- Links the pan motor of a small camera head to its roll motor. 80 a year.
- Datum: pan axis, at the lower face of the pan motor's rotor; x forward, z up.
- Roll axis: along x at z = −37. The roll motor's rear face lies at x = −36, and the motor extends forward.
- Both motors are 35 mm across, with four M2 threads, 4 mm deep, on a 16 mm circle at 45°.
- Six 0.6 mm wires, side by side, run from one hollow shaft to the other and must not be pinched.
- The camera head rolls 35° each way, and then rises up to 29 mm above the roll axis.
- The underside of a box floor lies at z = 4.8.
- About 0.15 kg hangs from the roll motor; a touchdown doubles its weight. Motor torque reaches 0.06 N m.
- Used outdoors.

The two mounting faces stand at right angles, and wires must pass the corner between them. Sintered PA12 gives the whole bracket in one piece, wire path included.

The upper arm is 4 mm thick, so its underside is 33 mm above the roll axis and clears the rolling head by 4 mm. The rear disc is 40 mm across and 6 mm thick, to back the whole 35 mm motor. A 26 mm wide upright joins them, with a sloped gusset in the corner.

In a touchdown 0.15 kg pulls with 3 N, about 36 mm ahead of the upright. That is 0.1 N m on a section 4.5 mm thick, or about 1.5 MPa.

The arm has an 8 mm hole at each motor's axis. A channel 4.4 mm wide runs through the gusset and down the back, enough for six wires side by side. The screw heads sit in recesses that leave 3 mm of nylon under each.

CAD program (CadQuery, mm):

```python
"""Pan arm. The brief's datum lies at x = 228, y = 0, z = 174 here; the axes point the same way."""

import cadquery as cq

DAMPER = (12, 8)
BOX_FLOOR_Z = 180
PAN_X = 228
GIMBAL_Z = 137
BIG_MOTOR = (35, 14, 16, 4)
GRIP = 3
PAN_FACE_Z = BOX_FLOOR_Z + DAMPER[1] - BIG_MOTOR[1]
HANGER_X, HANGER_T, HANGER_D, PAN_ARM_T = 186, 6, 40, 4
WIRE_CHANNEL = 4.4
CLEAR = {2: 2.4, 2.2: 2.6, 2.5: 2.9, 2.9: 3.3, 3: 3.4, 4: 4.5}

under, width = PAN_FACE_Z - PAN_ARM_T, 26

hanger = (
    cq.Workplane("YZ", origin=(HANGER_X, 0, GIMBAL_Z))
    .circle(HANGER_D / 2)
    .extrude(HANGER_T)
    .faces("<X")
    .edges()
    .fillet(2.5)
)
arm = (
    cq.Workplane("XZ")
    .workplane(offset=-width / 2)
    .polyline([
        (HANGER_X + 1, GIMBAL_Z),
        (HANGER_X + HANGER_T - 0.5, GIMBAL_Z),
        (HANGER_X + HANGER_T - 0.5, under - 5),
        (HANGER_X + HANGER_T + 4.5, under),
        (PAN_X, under),
        (PAN_X, PAN_FACE_Z),
        (HANGER_X + 5, PAN_FACE_Z),
        (HANGER_X + 1, under),
    ])
    .close()
    .extrude(width)
)
pan = cq.Workplane("XY", origin=(PAN_X, 0, under)).circle((BIG_MOTOR[0] - 4) / 2).extrude(PAN_ARM_T)
p = hanger.union(arm).union(pan)

# channel for the leads
p = p.cut(
    cq.Workplane("XY", origin=(HANGER_X + 1.8, 0, GIMBAL_Z))
    .box(3.6, WIRE_CHANNEL, under - GIMBAL_Z, centered=(True, True, False))
)
p = p.cut(
    cq.Workplane("XY", origin=(HANGER_X + 7, 0, under - 7.5))
    .box(14, WIRE_CHANNEL, 7, centered=(True, True, False))
)

hanger_back = cq.Workplane("ZY", origin=(HANGER_X, 0, GIMBAL_Z))
pan_underside = cq.Workplane("YX", origin=(PAN_X, 0, under))
result = (
    p.copyWorkplane(hanger_back)
    .hole(8, HANGER_T)
    .polarArray(BIG_MOTOR[2] / 2, 45, 360, BIG_MOTOR[3])
    .cboreHole(CLEAR[2], 4.6, HANGER_T - GRIP, HANGER_T)
    .copyWorkplane(pan_underside)
    .hole(8, PAN_ARM_T)
    .polarArray(BIG_MOTOR[2] / 2, 45, 360, BIG_MOTOR[3])
    .cboreHole(CLEAR[2], 4.6, PAN_ARM_T - GRIP, PAN_ARM_T)
)
```
